- Floor of a foundry ladle's outer casing, between the drum above and the pallet below.
- Drum: 922.7 outside, 6.35 wall; it stands on this part and is joined to it all round from outside.
- Pallet: cross slats 127 wide at 133.3 pitch, which leaves gaps of 6.3. The drum's axis is 20 ahead of the middle gap. The six inner slats are welded to this part.
- Between the pallet's sides there is 1,002 of room.
- Above lies a cast refractory floor, 120 thick. It is poured wet and then dried by heating, so steam must escape downward.
- Load: about 540 kg of lining and 1,200 kg of iron, spread over the floor. On the crane the ladle hangs by trunnions on the drum, so this part then carries that load and the pallet, about 210 kg more.
- Quantity: 6 a year.

While the pallet stands on its runners, the slats support this plate almost everywhere; the free spans are only 6.3 wide. On the crane it hangs from the drum's wall with about 2,000 kg, its own weight included, or 0.030 N/mm². Taken as a disc freely supported at a radius of 455, with no help from the slats, 9.5 mm then sees 1.24 x 0.030 x 455² / 9.53² = 85 N/mm², against a yield of 235. Bending therefore does not set its thickness. I take 9.5 mm S235, which stays flat enough under the drum's long weld and holds its shape when warm.

It is a plain disc of 946.7, laser-cut. That is 12 more than the drum all round, which gives a ledge for an outside fillet weld and still clears the pallet's sides.

Steam needs a way out that the slats do not cover. Fifteen holes of 10 stand in five rows of three, each row over a gap. Because the drum sits 20 ahead of the pallet's middle, the rows are shifted back by 20 from the disc's centre. The holes are wider than the gaps, so a small error in placing the drum does not close them.

CAD program (CadQuery, mm):

```python
"""Ladle bottom."""

import cadquery as cq

T6 = 6.35
T10 = 9.53
SLAT = (127, 76.2, 3.2)
PALLET_L = 1060
SLATS = 8
LADLE_V = 20
LADLE_R = 455
VENT_D = (8, 10)
BOTTOM_VENT_X = (-250, 0, 250)

pitch = (PALLET_L - SLAT[0]) / (SLATS - 1)
bottom = (
    cq.Workplane("XY")
    .circle(LADLE_R + T6 + 12)
    .extrude(T10)
    .faces(">Z")
    .workplane(origin=(0, 0, T10))
    .pushPoints([(x, k * pitch - LADLE_V) for x in BOTTOM_VENT_X for k in range(-2, 3)])  # over the gaps between the slats
    .hole(VENT_D[1])
)

result = bottom
```
